Two of these tie the left and right track beams of a 500 kg load carrier together, so 600 are needed a year. The beams' facing flanks are upright and 560 mm apart; they reach from 140 to 205 mm above the ground, and nothing may hang below 140. At 225 mm either side of the machine's middle, a lengthwise frame member 50 mm square butts against the piece, its top 190 mm above the ground, and at the rear a bed post stands on top at the same places. Gearbox brackets 124 mm wide also butt against the front one, 203 mm either side; the rear one also carries 30 mm tubes at 140 mm and a towing eye in the middle. A loaded turn bends the piece with up to 0.5 kN m, and it is twisted whenever one track climbs over something. It works in mud and is hosed down.

The piece has to resist bending and twisting in one, which points to a closed section: square box tube in S235, sawn to length and welded. I take 50 × 50 mm with a 2.5 mm wall. Its faces then match the lengthwise members, so those butt against a face of their own height, and it fills the band from 140 to 190 mm without costing ground clearance.

Its section modulus is about 6.8 cm³, so 0.5 kN m gives 74 MPa, about a third of the steel's yield. That leaves room for shocks and for the welds.

Both ends are cut square at 560 mm, because the flanks they meet are upright and parallel. The tube can then be welded to each flank all round, which also closes it against mud. It has no holes: everything that meets it is welded to its outside.

The model, in build123d:

```python
"""Cross tube. It lies along z from one beam's flank, z = 0, to the other, with y up: the machine's middle is at z = 280, and the tube's axis is 165 above the ground."""

import math
from build123d import *

UP = (Align.CENTER, Align.CENTER, Align.MIN)
X, Y, Z = Vector(1, 0, 0), Vector(0, 1, 0), Vector(0, 0, 1)
SIDES = (-1, 1)
FRAME_TUBE = (50, 50, 2.5, 5)
OUTRIGGER_TUBE = (30, 30, 3, 6)
GUIDE_TUBE = (70, 70, 4, 8)
SLIDER_TUBE = (60, 60, 3, 6)
CHEEK_TUBE = (20, 40, 2, 4)
EDGE_TUBE = (40, 40, 1.5, 3)
BEARER_TUBE = (20, 40, 2, 4)
SILL_TUBE = (40, 40, 2, 4)
HOOP_TUBE = (45, 30, 1.5, 3)
HEAD_RAIL_TUBE = (30, 30, 1.5, 3)
HEAD_RIB_TUBE = (20, 30, 1.5, 3)
BOARD_TUBE = (25, 25, 1.5, 3)
STAND_TUBE = (60, 60, 1.5, 3)
TRACK_X = 360
IDLER_Y = 1070
DRIVE_Z = 262
BEAM_W = 160
BEAM_IN = TRACK_X - BEAM_W / 2
FORK_REACH = 80
GUIDE_L = 175
CHEEK_L = 110
NUT_PLATE_T = 20
NUT_PLATE_Y = 795
SLIDER_Y = NUT_PLATE_Y + NUT_PLATE_T
SLIDER_L = IDLER_Y - FORK_REACH - SLIDER_Y
FRAME_TOP = 190
CROSS_Y = (285, 830)
RAIL_Y = CROSS_Y[0] + FRAME_TUBE[0] / 2
RAIL_L = CROSS_Y[1] - CROSS_Y[0] - FRAME_TUBE[0]
PAD_T = 15
CAP_T = 8
OUTRIGGER_L = 290
OUTRIGGER_Y = CROSS_Y[1] + FRAME_TUBE[0] / 2
NUT_HOLE = 9
NUT_SINK = 11
M6_HOLE = 7.5
SOCKET_HOLE = 17
GEAR_CENTRES = 63
WORM_Z = DRIVE_Z + GEAR_CENTRES
BED_L, BED_W, BED_Z = 1150, 1000, 450
DECK_Z = BED_Z + EDGE_TUBE[1]
BEARER_Y = (255, 480, 800)
SILL_Y, SILL_L = 200, 945
PAD_Z = BED_Z - SILL_TUBE[1] - PAD_T
POST_L = PAD_Z - CAP_T - FRAME_TOP
FLOOR_T = 2
HATCH_Y, BAY_STEP = BEARER_Y[2], BEARER_Y[2] - BEARER_Y[1]
BAY_L, BAY_Y = BAY_STEP - BEARER_TUBE[0], [HATCH_Y + k * BAY_STEP / 2 for k in SIDES]
HATCH_RIB_L = 400
HEAD_D = HOOP_TUBE[1]
HEAD_TOP, HOOP_TOP, HOOP_CORNER = 866, 1043, 105
HEAD_SPAN = BED_W - 2 * HOOP_TUBE[0]
HOOP_X, HOOP_Z = (BED_W - HOOP_TUBE[0]) / 2, HOOP_TOP - HOOP_TUBE[0] / 2
HOOP_CUT = HOOP_CORNER - HOOP_TUBE[0] / 2 * (1 - math.tan(math.radians(22.5)))
HOOP_POST_L = HOOP_Z - HOOP_CUT - DECK_Z
POST_SCREW_X, POST_SCREW_Z = -485, (582, 637, 692)
STAND_Z = DECK_Z + FLOOR_T
STAND_TOP = HEAD_TOP
STOP_Z = 845
DEVICE_HOLE = 22.5  # IEC 60947-5-1: 22.3 to 22.7
GROMMET_HOLE, SILL_HOLE_Y = 12, 735
BOARD_H = 326
BOARD_GAP = 4
SIDE_L = BED_L - HEAD_D - BOARD_GAP
TAIL_L = BED_W - 2 * (BOARD_TUBE[0] + BOARD_GAP)
BATTERY_Y = BAY_Y[0]
TRAY_BOLT_Y = (-75, 0, 75)
BOX_BOLT_Y = (925, 1095)
CLEAT_HOLES = 92


def place(origin, z_dir=Z, x_dir=None):
    """Where a piece stands: its origin, and the ways in which its own z and x point."""
    x_dir = x_dir or (Y if abs(Vector(z_dir).X) > 0.9 else X)
    return Plane(origin, x_dir=x_dir, z_dir=z_dir).location


POST_SCREW_HOLES = [((POST_SCREW_X + HOOP_X, -HEAD_D / 2, z - DECK_Z), (0, 1, 0), 11, None) for z in POST_SCREW_Z]
OUTRIGGER_HOLES = [((k * OUTRIGGER_TUBE[0] / 2, 0, y - OUTRIGGER_Y), (-k, 0, 0), d, None) for k, d in ((1, M6_HOLE), (-1, SOCKET_HOLE)) for y in BOX_BOLT_Y]
TUBES = {
    "cross_tube": (FRAME_TUBE, 2 * BEAM_IN, (0, 0), []),
    "rail": (FRAME_TUBE, RAIL_L, (0, 0), [((FRAME_TUBE[0] / 2, 0, BATTERY_Y + y - RAIL_Y), (-1, 0, 0), NUT_HOLE, NUT_SINK) for y in TRAY_BOLT_Y]),
    "front_post": (FRAME_TUBE, POST_L, (0, 0), [((FRAME_TUBE[0] / 2, 0, WORM_Z - FRAME_TOP + k * CLEAT_HOLES / 2), (-1, 0, 0), NUT_HOLE, NUT_SINK) for k in SIDES]),
    "rear_post": (FRAME_TUBE, POST_L, (0, 0), []),
    "outrigger": (OUTRIGGER_TUBE, OUTRIGGER_L, (0, 0), OUTRIGGER_HOLES),
    "tension_guide": (GUIDE_TUBE, GUIDE_L, (0, 0), []),
    "guide_cheek": (CHEEK_TUBE, CHEEK_L, (0, 0), []),
    "slider": (SLIDER_TUBE, SLIDER_L, (0, 0), []),
    "bed_side": (EDGE_TUBE, BED_L - EDGE_TUBE[0], (45, 45), []),
    "bed_end": (EDGE_TUBE, BED_W - EDGE_TUBE[0], (45, 45), []),
    "bearer": (BEARER_TUBE, BED_W - 2 * EDGE_TUBE[0], (0, 0), []),
    "sill": (SILL_TUBE, SILL_L, (0, 0), [((0, SILL_TUBE[1] / 2, SILL_HOLE_Y - SILL_Y), (0, -1, 0), GROMMET_HOLE, None)]),
    "trimmer": (EDGE_TUBE, BAY_L, (0, 0), [((EDGE_TUBE[0] / 2, 0, BAY_L / 2), (-1, 0, 0), NUT_HOLE, NUT_SINK)]),
    "hatch_rib": (BOARD_TUBE, HATCH_RIB_L, (0, 0), []),
    "right_hoop_post": (HOOP_TUBE, HOOP_POST_L, (0, 22.5), POST_SCREW_HOLES),
    "left_hoop_post": (HOOP_TUBE, HOOP_POST_L, (0, 22.5), []),
    "hoop_corner": (HOOP_TUBE, HOOP_CUT * math.sqrt(2), (22.5, 22.5), []),
    "hoop_top": (HOOP_TUBE, 2 * (HOOP_X - HOOP_CUT), (22.5, 22.5), []),
    "head_rail": (HEAD_RAIL_TUBE, HEAD_SPAN, (0, 0), []),
    "head_rib": (HEAD_RIB_TUBE, HEAD_TOP - DECK_Z - 2 * HEAD_RAIL_TUBE[0], (0, 0), []),
    "stop_stand": (STAND_TUBE, STAND_TOP - STAND_Z, (0, 0), [((STAND_TUBE[0] / 2, 0, STOP_Z - STAND_Z), (-1, 0, 0), DEVICE_HOLE, None)]),
    "side_rail": (BOARD_TUBE, SIDE_L - BOARD_TUBE[0], (45, 45), []),
    "tail_rail": (BOARD_TUBE, TAIL_L - BOARD_TUBE[0], (45, 45), []),
    "board_stile": (BOARD_TUBE, BOARD_H - BOARD_TUBE[0], (45, 45), []),
    "board_rib": (BOARD_TUBE, BOARD_H - 2 * BOARD_TUBE[0], (0, 0), []),
}
name = "cross_tube"

(w, h, wall, corner), length, mitres, holes = TUBES[name]
start, end = (w * math.tan(math.radians(m)) for m in mitres)
with BuildPart() as tube:
    with BuildSketch(Plane.XY.offset(-w)):
        RectangleRounded(w, h, corner)
        RectangleRounded(w - 2 * wall, h - 2 * wall, corner - wall, mode=Mode.SUBTRACT)
    extrude(amount=length + 2 * w)
    with BuildSketch(Plane.XZ):  # the two saw cuts
        Polygon((-w, -start), (w, start), (w, length - end), (-w, length + end), align=None)
    extrude(amount=h, both=True, mode=Mode.INTERSECT)
    for at, way, d, sink in holes:
        with Locations(place(at, way)):
            Cylinder(d / 2, 2 * wall + 2, mode=Mode.SUBTRACT)
            if sink:
                Cone(sink / 2, d / 2, (sink - d) / 2, align=UP, mode=Mode.SUBTRACT)

result = tube.part
```
